The lower half of a drive housing on a laboratory liquid handler has to close its floor and the lower part of its front, against fingers and solvent drips. Take the front's bottom middle as datum. Side supports stand 553 mm apart, and a flat rear panel has its inner face at 168.5. A moving arm passes out over the front with its underside at 93 high, and its motor travels behind, no nearer than 4 mm to the front plane. The chassis above the floor offers M4 threads at x −230, 0 and 230, 98 back; the panel's M3 screws come at the same x, 11.5 high. An indicator panel sits at x −240, 70 high: a 20 x 11 display 12 left of that point, two 3 mm lamps 5 right and 8 apart, and a board held at (22, 7) and (±22, −26) from it. One per machine, 150 a year.

One sheet folded twice does all of it: floor, front wall and a rear lip for the panel's screws. I use 1.52 mm 5052 aluminium, which folds to a radius of its own thickness without cracking and does not rust where the paint gets scratched.

The width is 552.4, which leaves 0.3 at each support. The front wall is 90 high, 3 mm under the passing arm, and being only 1.52 thick it stays 2.5 clear of the motor. The rear lip is 18 high, enough for threaded inserts at 11.5.

The display gets a window with 0.3 to spare all round, and the lamps 4.2 mm holes. The board hangs on three standoffs pressed into the sheet, so no screw shows in front. All holes are cut in the flat. The large blank is brushed before folding to break its edges, and powder-coated afterwards.

The model, in OpenSCAD:

```openscad
// Lower cover.

$fn = 96;
eps = 0.1;

SHEET = 1.52;
CLEAR_4 = 4.5;
CLINCH_3 = 4.2;  // shank
STANDOFF_D = 4.2;
LAMP_D = 4.2;

BASE_W = 597;
SUPPORT_W = 22;
SUPPORT_D = 170;
HOUSING_W = BASE_W - 2 * SUPPORT_W;
WINDOW_LOW = 90;
COVER_LIP = 18;
COVER_SCREW_XS = [-230, 0, 230];
COVER_SCREW_Y = 98;
REAR_SCREW_EDGE = 11.5;
PANEL_AT = [-240, 0, 70];
DISPLAY_W = 20;
DISPLAY_H = 11;
DISPLAY_X = -12;
PANEL_LAMPS = [[5, 0, -4], [5, 0, 4]];
PANEL_POSTS = [[22, 0, 7], [-22, 0, -26], [22, 0, -26]];

COVER_W = HOUSING_W - 0.6;
REAR_FACE = SUPPORT_D - SHEET;

// Side view of a tray with bottom corners of radius r about the bend centres.
module tray(r, top) {
    hull() {
        for (y = [2 * SHEET, REAR_FACE - 2 * SHEET])
            translate([y, 2 * SHEET]) circle(r);
        translate([2 * SHEET - r, 2 * SHEET])
            square([REAR_FACE - 4 * SHEET + 2 * r, top - 2 * SHEET]);
    }
}

// The floor of the housing, with its front and the lip for the rear panel.
module housing_cover() {
    rotate([90, 0, 90])
        linear_extrude(COVER_W, center = true)
            difference() {
                tray(2 * SHEET, WINDOW_LOW);
                tray(SHEET, WINDOW_LOW + eps);
                translate([REAR_FACE - 2 * SHEET, COVER_LIP])
                    square([2 * SHEET + eps, WINDOW_LOW]);
            }
}

// Cuts through one sheet, from its face at the origin toward +z.
module drill(d) {
    translate([0, 0, -eps]) cylinder(d = d, h = SHEET + 2 * eps);
}

difference() {
    housing_cover();

    for (x = COVER_SCREW_XS) {
        translate([x, COVER_SCREW_Y, 0]) drill(CLEAR_4);
        translate([x, REAR_FACE - SHEET, REAR_SCREW_EDGE])
            rotate([-90, 0, 0]) drill(CLINCH_3);
    }

    // Display window
    translate(PANEL_AT + [DISPLAY_X, SHEET / 2, 0])
        cube([DISPLAY_W + 0.6, SHEET + 2 * eps, DISPLAY_H + 0.6], center = true);

    for (p = PANEL_LAMPS)
        translate(PANEL_AT + p) rotate([-90, 0, 0]) drill(LAMP_D);
    for (p = PANEL_POSTS)
        translate(PANEL_AT + p) rotate([-90, 0, 0]) drill(STANDOFF_D);
}
```
